Under the deck of a welding carriage, a hand lever turns a 14 mm shaft that lifts a magnet, and this part carries that shaft. The shaft's axis is level, 12 mm below the deck's underside, and runs in two flanged bushes, 16 mm outside, 12 long, with flanges 22 x 1. The lever and the crank sit on the shaft with 35.7 mm between them, and the part with its flanges has to fill that with slight play. From the point on the deck midway between them, M4 screws come down, 8 mm past the deck's underside, at ±12 across the shaft and ±11 along it, and two 4 mm dowels at ±12, 0 stick out 6 mm. The crank presses down with 380 N, 22.6 mm from the middle along the shaft; people also lift the carriage by the lever, with up to 250 N. Make 400 a year.

Lifting by the lever pushes this part up against the deck, so that load hardly uses the screws. The crank's 380 N does. Tipping about the far edge, each of the two near screws takes 380 x 39.4 / (2 x 27.8) = 270 N, which is light for M4 with 8 mm of thread engaged in aluminium.

It is a plain block milled from 6061, 32 x 33.5 x 24 mm. With two 1 mm flanges, 33.5 leaves 0.2 mm of end play between lever and crank. One through bore of 16 mm takes both bushes, so they line up. It leaves 4 mm of metal above and below.

The dowels keep the block from shifting or turning on the deck when someone pulls the lever sideways, which screws in clearance holes do only by friction. They are fixed in the deck, so their holes here are reamed to 4.03 mm and 7 deep, and the block slips on and off for repair.

The part in OpenSCAD (millimetres):

```openscad
// Lever holder, z up. The origin is on the shaft's axis, midway between lever and crank and 12 below the deck's underside; y runs along the shaft.

$fn = 96;

PITCH = [[3, 0.5], [4, 0.7], [5, 0.8], [6, 1.0], [8, 1.25], [10, 1.5]];  // ISO metric coarse
TAP_DRILL = [[3, 2.5], [4, 3.3], [5, 4.2], [6, 5.0], [8, 6.8]];
HOLDER_THREAD = 9.5;
DOWEL_SLIP = 0.03;  // a hole that slips over a dowel's free end is reamed so much over
DECK_Z = 60;
DECK_T = 8;
SEAT_Z = DECK_Z - DECK_T;
PIVOT_Z = 40;
SHAFT_BUSH = [14, 16, 12, 22];  // bore, seat, length, flange
HOLDER_W = 32;
HOLDER_L = 33.5;
HOLDER_DROP = 12;
HOLDER_SCREW = [12, 11];
HOLDER_DOWEL = [4, 14];
DOWEL_SEAT = 7;
eps = 0.01;

module bore(d, depth) {
    translate([0, 0, -depth])
        cylinder(d = d, h = depth + eps);
}

// A blind hole that ends in the point of a 118 degree drill.
module drilled(d, depth) {
    rotate_extrude()
        polygon([
            [0, -depth - d / 2 / tan(59)],
            [d / 2, -depth],
            [d / 2, eps],
            [0, eps]
        ]);
}

function drill_depth(m, thread) = thread + 2.5 * lookup(m, PITCH);

module tapped(m, thread) {
    drilled(lookup(m, TAP_DRILL), drill_depth(m, thread));
    bore(m, thread);
}

top = SEAT_Z - PIVOT_Z;

module holder() {
    difference() {
        translate([0, 0, -HOLDER_DROP])
            linear_extrude(HOLDER_DROP + top)
                offset(r = 2)
                    square([HOLDER_W - 4, HOLDER_L - 4], center = true);

        rotate([90, 0, 0])
            cylinder(d = SHAFT_BUSH[1], h = HOLDER_L + 2, center = true);

        for (i = [-1, 1], j = [-1, 1])
            translate([i * HOLDER_SCREW[0], j * HOLDER_SCREW[1], top])
                tapped(4, HOLDER_THREAD);

        for (side = [-1, 1])
            translate([side * HOLDER_SCREW[0], 0, top]) {
                drilled(HOLDER_DOWEL[0] - 0.2, DOWEL_SEAT + 1);
                bore(HOLDER_DOWEL[0] + DOWEL_SLIP, DOWEL_SEAT);
            }
    }
}

holder();
```
